- Moves a belt's idler along inside a rail to set the tension. Datum: the plate's centre.
- Rail: aluminium, 33.5 mm between walls, floor 16.75 mm below the centre. The part slides a few millimetres, dry, and the walls must keep it from turning.
- Two bearing blocks stand on its inner face. They have 6-32 threads at ±11.5 mm across and ±4 mm up, and 2 mm dowels at ±12.5 mm both ways, standing out 4 mm. The dowels place the blocks.
- A 1/4-20 carriage bolt pulls outward through the centre. Its 14.5 mm head lies on the inner face, and its 6.35 mm square neck is 3.6 mm long. The bolt must not turn.
- Pull: 100 N running, 300 N if the carriage jams.
- 500 a year, with no money for a mould.

Dry sliding on aluminium suggests acetal, and without a mould it has to come from sheet: a 33 mm square, laser-cut, with 0.25 mm of play at each wall.

A 6.8 mm square hole keys the bolt's neck. At 4 mm, the plate is just thicker than the neck is long, so the neck doesn't stand out behind it.

The blocks pull at 11.5 mm each side of the bolt. At 100 N that bends the middle with 50 x 11.5 = 575 N mm. The strip beside the square hole is 26.2 mm wide and has a section modulus of 70 mm³, so it sees 8 MPa, or 25 MPa in a jam. Acetal yields near 65.

Position matters more for the dowels than for the screws. Their holes are reamed to 2.02 mm, the screw holes drilled to 3.7 mm, all in one jig. The screw holes keep 3.15 mm of acetal to the edge.

The model, in CadQuery:

```python
"""Bolt plate."""

import cadquery as cq

CLEAR_D = 3.7
BOLT_HOLE = 6.8
NECK_R = 0.5
SIDE = 38.1
WALL = 2.3
INSIDE = SIDE - 2 * WALL
CORNER_R = 1
BOLT_PLATE_T = 4
BLOCK_SCREW_SPAN, BLOCK_SCREW_GAP = 23, 8  # leaves 3 of acetal to the bolt plate's edge
DOWEL_SQUARE = 25
DOWEL_SLIP = 2.02
SLIDE_W = INSIDE - 0.5


def bolt_plate_blank():
    neck = (
        cq.Workplane("XY")
        .rect(BOLT_HOLE, BOLT_HOLE)
        .extrude(BOLT_PLATE_T)
        .edges("|Z")
        .fillet(NECK_R)
    )
    return (
        cq.Workplane("XY")
        .rect(SLIDE_W, SLIDE_W)
        .extrude(BOLT_PLATE_T)
        .edges("|Z")
        .fillet(CORNER_R)
        .cut(neck)  # keys the bolt's neck
    )


result = (
    bolt_plate_blank()
    .faces(">Z")
    .workplane(origin=(0, 0, BOLT_PLATE_T))
    .rarray(BLOCK_SCREW_SPAN, BLOCK_SCREW_GAP, 2, 2)
    .hole(CLEAR_D)
    .faces(">Z")
    .workplane(origin=(0, 0, BOLT_PLATE_T))
    .rarray(DOWEL_SQUARE, DOWEL_SQUARE, 2, 2)
    .hole(DOWEL_SLIP)
)
```
